Straps and cuff of a therapy glove are closed by the patient's other hand, many times over. Design the piece that grips the cuff's looped outer face and lets go when peeled.

It goes on four strap ends and, twice, on the cuff's flap. The same piece should serve all six places. Taking its centre as datum, the straps are 2 mm thick and end in a round 24 mm beyond it; the narrowest is 14 mm wide at that end, 13 mm at the datum and 12 mm at 24 mm past it. On the flap the two centres are 15 mm apart, across the flap's length.

One strap may have to carry the whole of a 0.3 kg cup, 3 N along the strap. It must not scratch the skin beside it. Production is 300,000 a year.

Nylon hook tape does this job as bought, so the only choices are outline and size. I cut it on a steel-rule die, 24 x 11 mm and 1.5 mm thick.

The narrowest strap sets the width: 11 mm leaves at least 0.7 mm of soft cloth on each side, so the hooks stay off the skin. On the flap, two patches at 15 mm centres keep 4 mm between them. The 24 mm length leaves 12 mm of free strap beyond the patch as a tab for the fingers.

The area is about 260 mm², so 3 N is only 0.01 MPa in shear. Corners have a radius of 2 mm, because a square corner lifts first when the strap is peeled. A row of box stitches near the edge holds the patch to the cloth.

The part in build123d (millimetres):

```python
"""Hook patch."""

import math
from build123d import *

FIT = 0.25  # play between mouldings that go together by hand


def pose(x, y, z, heading=0, pitch=0, roll=0):
    return Pos(x, y, z) * Rot(Z=heading) * Rot(Y=pitch) * Rot(X=roll)


def upright(x, y, z, heading=0, pitch=0, roll=0):
    """A frame whose Z looks at the user, turned from there."""
    return Pos(x, y, z) * Rot(X=90) * pose(0, 0, 0, heading, pitch, roll)


def point(frame, x=0, y=0, z=0):
    return (frame * Pos(x, y, z)).position


PITCH = 14  # from collar to collar
AXIS_H = 13  # the bellows' axis above the cloth
FOLDS = 4
FOLD_PITCH = 2
FOLDS_L = FOLDS * FOLD_PITCH
COLLAR_L = PITCH - FOLDS_L
STUD_PITCH = 8
STUD_HOLE_D = 3
CAP_BASE_L = 13.5
ELBOW_X = -7.5
ELBOW_ANGLE = 25
ELBOW_BACK = 3
BRACKET_L = 20
CLOTH, HOOK_TAPE = 2, 1.5
HAND = upright(-89, 0, 229, 34, 10, 17)  # on the crest of the cuff, at the knuckles
KNUCKLES = upright(-88.5, -2, 229, 22, -3, 14)  # on the middle finger's back
THUMB = upright(-146, 9, 251, 62, 23, -56)
FINGERS = ["index", "middle", "ring", "little"]
DIGITS = FINGERS + ["thumb"]
PATTERN = {"index": (-11.5, 23.5, 18), "middle": (0, 0, 0), "ring": (-3.5, -25, -12), "little": (-11, -46.5, -30)}  # x, y, heading, laid flat
SEAMS = [(12, -2, 31), (20, -6.5, 33.5), (21, -10, 22)]  # between two fingers: angle of the crease, x at the cuff, x of the web
ELBOW_TURN = {"index": (48, -1), "middle": (53, 5), "ring": (35, 13), "little": (4, -12), "thumb": (-48, 6)}  # of the elbow, and of its bracket
BENDS = {**{finger: {"knuckle": (3, 60), "middle joint": (2, 70), "end joint": (2, 50)} for finger in FINGERS[:3]},
         "little": {"knuckle": (2, 55), "middle joint": (2, 60), "end joint": (2, 45)},
         "thumb": {"knuckle": (4, 45), "end joint": (2, 55)}}
COLLARS = {digit: sum(count for count, _ in BENDS[digit].values()) - 1 for digit in DIGITS}
FINGER_W, WEB_R, FLARE_L = 28, 2, 13
TIP_L, THUMB_TIP_L = 43, 37  # from the last seam
INDEX_EDGE = [(24, 14, 20), (12, 17.5, 20), (-15, 14, 2), (-3, 2, 12)]  # toward the thumb, and back along the cuff
LITTLE_EDGE = [(-8, 0, 15), (-13, -14, 2)]
POCKET_R, THUMB_R = 12, 14  # outside
FLANGE_W = 4
TIP_W, THUMB_W = 2 * (POCKET_R + FLANGE_W), 2 * (THUMB_R + FLANGE_W)
SLEEVE_X = 36  # the sleeve starts at the thumb's web, so that knuckle and ball lie free
THUMB_EDGE = [(SLEEVE_X, THUMB_W / 2, 40), (14, FINGER_W / 2, 40), (-11, FINGER_W / 2, 2), (-2, 0, 14), (-5, -FINGER_W / 2, 2), (26, -FINGER_W / 2, 8), (SLEEVE_X, -THUMB_W / 2, 8)]
CUFF_R, CUFF_ARCH, CUFF_FLAT = 47, 96, 2.5
CUFF_THUMB_R, CUFF_LITTLE_R = 18, 20
CUFF_REAR, CUFF_PALM, CUFF_INNER_END, CUFF_OUTER_END = -111, -62, -121, 134  # flat: X round the wrist from the crest, Y to the fingers
CUFF_OUTLINE = [(CUFF_INNER_END, CUFF_REAR, 8), (CUFF_OUTER_END, CUFF_REAR, 24), (CUFF_OUTER_END, CUFF_PALM, 24), (82, CUFF_PALM, 14), (60, -21, 20), (26, -4, 40),
                (0, 2, 40), (-28, -5, 14), (-45, -26, 14), (-62, -33, 16), (-80, CUFF_PALM, 14), (CUFF_INNER_END, CUFF_PALM, 8)]
PATCH_L, PATCH_W, PATCH_R = 24, 11, 2
STRAP_END = 24
STRAPS = {"web_strap": (71, 22, 15, 26, [(16, 7, 14, 23), (48, 3, 12, -104)]),
          "thumb_strap": (91, 20, 16, 46, [(26, 10, 14, -7), (64, -10, 14, 30)]),
          "index_strap": (151, 14, 9, 95, [(36, 20, 20, -30), (125, -3, 9, -166)]),
          "ring_strap": (145, 14, 9, 95, [(36, -38, 20, -41), (112, -12, 8, -172)])}
TUBE_D = 6.5
TAG_T = 0.3
TAG_D = 21
TAG_REACH = 24
TAG_BAND_W = 11
TAG_WRAP = 300
PAD_SINK = 0.4
KEEL_R = CUFF_R + HOOK_TAPE - PAD_SINK
PAD_L = 28
PAD_W = 44
UNIT_W = 105
UNIT_H = 88
UNIT_R = 29
RIM = 2.2
LENS_T = 1
DIFFUSER_T = 0.5
MASK_SIZE = (52, 62)
MASK_R = 4
MOTOR_D = 24.4
FOAM_T = 2
FOAM_W = 26
FOAM_WRAP = 340


def outline(corners):
    """A polygon from corners (x, y) or (x, y, radius)."""
    with BuildSketch() as shape:
        with BuildLine():
            Polyline(*[c[:2] for c in corners], close=True)
        make_face()
        for x, y, *radius in corners:
            if radius:
                fillet(shape.vertices().sort_by_distance((x, y, 0))[0], radius[0])
    face = shape.face()
    return face if face.normal_at().Z > 0 else -face


def rounded(w, h, r):
    return [(x * w / 2, y * h / 2, r) for x, y in ((-1, -1), (1, -1), (1, 1), (-1, 1))]


def roll_length(roll, t):
    return math.radians(abs(roll[3])) * (roll[2] + t / 2)


def roll_move(roll, t, share=1):
    """Where the flat goes at that share of a roll (x of its middle, skew, inside radius, angle; positive is up)."""
    x, skew, radius, angle = roll
    line, arc, centre = Pos(x, 0, 0) * Rot(Z=skew), roll_length(roll, t), t + radius if angle > 0 else -radius
    return line * Pos(-arc / 2, 0, centre) * Rot(Y=-angle * share) * Pos(arc / 2 - share * arc, 0, -centre) * line.inverse()


def after(rolls, t):
    """Where the flat lies beyond these rolls."""
    return math.prod((roll_move(roll, t) for roll in rolls), start=Location())


def crest(rolls, k, t):
    """Stands a draped piece with the outside of the middle of its roll k at the origin, the flat's Y along X."""
    return Rot(Z=-90) * Pos(0, 0, -t) * (after(rolls[:k], t) * roll_move(rolls[k], t, 0.5)).inverse()


def lying(rolls, t, x):
    """Where the flat lies at x, if its rolls are square to it."""
    return math.prod((roll_move(roll, t, min(1, max(0, 0.5 + (x - roll[0]) / roll_length(roll, t)))) for roll in rolls), start=Location())


def unrolled(rolls, t, spot):
    """The place on the flat of a spot on the draped piece."""
    flat = Vector()
    for _ in range(8):
        flat = point(lying(rolls, t, flat.X).inverse(), *spot)
    return round(flat.X, 1), round(flat.Y, 1)


def draped(corners, t, rolls=(), holes=()):
    """A flat cut-out with its holes for studs, taken round its rolls one after another along X."""
    flat = rest = outline(corners)
    zones = []
    for k, roll in enumerate(rolls):
        line, arc, place = Pos(roll[0], 0, 0) * Rot(Z=roll[1]), roll_length(roll, t), after(rolls[:k], t)
        zones.append(place * Solid.extrude(rest.split(Plane(line * Pos(-arc / 2, 0, 0) * Rot(Y=90)), Keep.BOTTOM), (0, 0, t)))
        rest = rest.split(Plane(line * Pos(arc / 2, 0, 0) * Rot(Y=90)), Keep.TOP)
        steps, sections = max(6, round(abs(roll[3]) / 8), round(arc / 2.5)), []
        for share in (i / steps for i in range(steps + 1)):
            across = flat.intersect(line * Edge.make_line(((share - 0.5) * arc, -500), ((share - 0.5) * arc, 500)))
            a, b = sorted((Vector(v) for v in across.vertices()), key=lambda v: v.Y)
            sections.append(place * roll_move(roll, t, share) * Wire.make_polygon([a, b, b + Vector(0, 0, t), a + Vector(0, 0, t)]))
        zones.append(Solid.make_loft(sections))
    zones.append(after(rolls, t) * Solid.extrude(rest, (0, 0, t)))
    with BuildPart() as cloth:
        for zone in zones:
            add(zone)
        for x, y in holes:
            with Locations(lying(rolls, t, x) * Pos(x, y, t / 2)):
                Cylinder(STUD_HOLE_D / 2, 2 * t, mode=Mode.SUBTRACT)
    return cloth.part


def laid(finger):
    x, y, heading = PATTERN[finger]
    return pose(x, y, 0, heading)


def seam(k):
    """The seam between finger k and the next, on the flat pattern."""
    x, y, heading = ((a + b) / 2 for a, b in zip(PATTERN[FINGERS[k]], PATTERN[FINGERS[k + 1]]))
    return pose(x, y, 0, heading)


def crease(k):
    return seam(k) * Rot(X=SEAMS[k][0]) * seam(k).inverse()


FRAME = {"index": KNUCKLES * crease(0).inverse() * laid("index"), "middle": KNUCKLES, "ring": KNUCKLES * crease(1) * laid("ring"),
         "little": KNUCKLES * crease(1) * crease(2) * laid("little"), "thumb": THUMB}
ELBOW = {d: FRAME[d] * Pos(ELBOW_X, 0, AXIS_H) * Rot(X=ELBOW_TURN[d][0]) * Rot(Y=ELBOW_ANGLE) * Pos(-ELBOW_BACK, 0, 0) for d in DIGITS}
BRACKET = {d: ELBOW[d] * Rot(X=ELBOW_TURN[d][1] - ELBOW_TURN[d][0]) * Pos(0, 0, -AXIS_H) for d in DIGITS}


def collar_x(k):
    return (k + 0.5) * PITCH


def groups(digit, joint):
    """The groups of folds that share a joint's bend."""
    counts = [count for count, _ in BENDS[digit].values()]
    n = list(BENDS[digit]).index(joint)
    return range(sum(counts[:n]), sum(counts[:n + 1]))


def seam_x(digit, joint):
    """Where the length of cloth for that joint starts: under its first folds, midway between two rows of studs."""
    return groups(digit, joint)[0] * PITCH


COLLAR_PLATE, CAP_PLATE, BRACKET_PLATE = Rot(Z=90), Pos(CAP_BASE_L / 2, 0, 0), Pos(-BRACKET_L / 2, 0, 0)


def clip_at(digit, k):
    """The collar in front of group k, on its digit; the cap comes after the last group."""
    return Pos(collar_x(k) - (COLLAR_L / 2 if k == COLLARS[digit] else 0), 0, 0)


def plate_at(digit, k):
    return clip_at(digit, k) * (CAP_PLATE if k == COLLARS[digit] else COLLAR_PLATE)


def studs(plate):
    return [tuple(point(plate, side * STUD_PITCH / 2))[:2] for side in (-1, 1)]


def seam_ends(finger, n):
    """Where seam n meets the cuff and the web, on that finger's cloth."""
    return [point(laid(finger).inverse() * seam(n), x) for x in SEAMS[n][1:]]


def knuckle_outline(finger):
    """The back of one finger from the cuff to beyond its knuckle, with half of the web on each side."""
    k, w, front = FINGERS.index(finger), FINGER_W / 2, seam_x(finger, "middle joint")

    def seam_side(n, side):
        rear, web = seam_ends(finger, n)
        return [(web.X + 0.2, side * w, min(WEB_R, 0.8 * (abs(web.Y) - w))), (web.X, web.Y), (rear.X, rear.Y)]

    thumb_side = seam_side(k - 1, 1) if k else INDEX_EDGE
    little_side = seam_side(k, -1)[::-1] if k < 3 else LITTLE_EDGE
    return [(front, -w), (front, w), *thumb_side, *little_side]


def both_sides(side):
    return [(x, -y, *r) for x, y, *r in side] + side[::-1]


def tip_outline(length, width):
    return both_sides([(0, width / 2), (length, width / 2, width / 2 - 0.1)])


def cuff_rolls():
    turn, arch = 180 - CUFF_ARCH / 2, (0, 0, CUFF_R - CLOTH, -CUFF_ARCH)

    def side(way_round, radius):
        roll = (0, 0, radius - CLOTH, -turn)
        return (way_round * (roll_length(arch, CLOTH) / 2 + CUFF_FLAT + roll_length(roll, CLOTH) / 2), *roll[1:])

    return [side(-1, CUFF_THUMB_R), arch, side(1, CUFF_LITTLE_R)]


def tag_cut():
    roll = (0, 0, TUBE_D / 2, -TAG_WRAP)
    arc, r, w = roll_length(roll, TAG_T), TAG_D / 2, TAG_BAND_W / 2
    neck = math.sqrt(r * r - w * w)
    start, span = math.asin(w / r), 2 * math.pi - 2 * math.asin(w / r)
    corner = r / math.cos(span / 8)
    disc = [(-TAG_REACH + corner * math.cos(a), corner * math.sin(a), r - 0.1) for a in (start + span * k / 8 for k in (1, 3, 5, 7))]
    return [(arc + 0.6, -w), (arc + 0.6, w), (neck - TAG_REACH, w), *disc, (neck - TAG_REACH, -w)], TAG_T, [(arc / 2, *roll[1:])]


def foam_cut():
    roll = (0, 0, MOTOR_D / 2, -FOAM_WRAP)
    s, w = roll_length(roll, FOAM_T) / 2 + 1, FOAM_W / 2
    return [(-s, -w), (s, -w), (s, w), (-s, w)], FOAM_T, [roll]


def strap_cut(length, end_w, waist_w, waist_x, rolls):
    return both_sides([(-STRAP_END, end_w / 2, end_w / 2 - 1), (waist_x, waist_w / 2, 60), (length, waist_w / 2)]), CLOTH, rolls


def pad_cut():
    roll = (0, 0, KEEL_R - HOOK_TAPE, -math.floor(math.degrees(PAD_W / KEEL_R)))
    return rounded(PAD_W, PAD_L, 0.1), HOOK_TAPE, [roll]


def back_holes(digit, joint):
    start = seam_x(digit, joint)
    return [(x - start, y) for k in groups(digit, joint) for x, y in studs(plate_at(digit, k))]


CUFF = HAND * crest(cuff_rolls(), 1, CLOTH)
CUFF_HOLES = [unrolled(cuff_rolls(), CLOTH, point(CUFF.inverse() * BRACKET[d], x, y, -CLOTH / 2)) for d in DIGITS for x, y in studs(BRACKET_PLATE)]
CUTS = {**{f"{finger}_knuckle": (knuckle_outline(finger), CLOTH, [], back_holes(finger, "knuckle")) for finger in FINGERS},
        "finger_back": (both_sides([(0, FINGER_W / 2), (FLARE_L, TIP_W / 2, 40), (2 * PITCH, TIP_W / 2)]), CLOTH, [], back_holes("middle", "middle joint")),
        "fingertip_back": (tip_outline(TIP_L, TIP_W), CLOTH, [], back_holes("middle", "end joint")),
        "thumb_back": ([*both_sides([(seam_x("thumb", "end joint"), THUMB_W / 2)]), *THUMB_EDGE], CLOTH, [], back_holes("thumb", "knuckle")),
        "thumb_tip_back": (tip_outline(THUMB_TIP_L, THUMB_W), CLOTH, [], back_holes("thumb", "end joint")),
        "cuff": (CUFF_OUTLINE, CLOTH, cuff_rolls(), CUFF_HOLES),
        **{name: strap_cut(*sizes) for name, sizes in STRAPS.items()},
        "hook_patch": (rounded(PATCH_L, PATCH_W, PATCH_R), HOOK_TAPE, []),
        "manifold_pad": pad_cut(),
        "valve_tag": tag_cut(),
        "pump_foam": foam_cut(),
        "lens": (rounded(UNIT_W - 2 * (RIM + FIT), UNIT_H - 2 * (RIM + FIT), UNIT_R - RIM - FIT), LENS_T, []),
        "diffuser": (rounded(*MASK_SIZE, MASK_R), DIFFUSER_T, [])}

result = draped(*CUTS['hook_patch'])
```
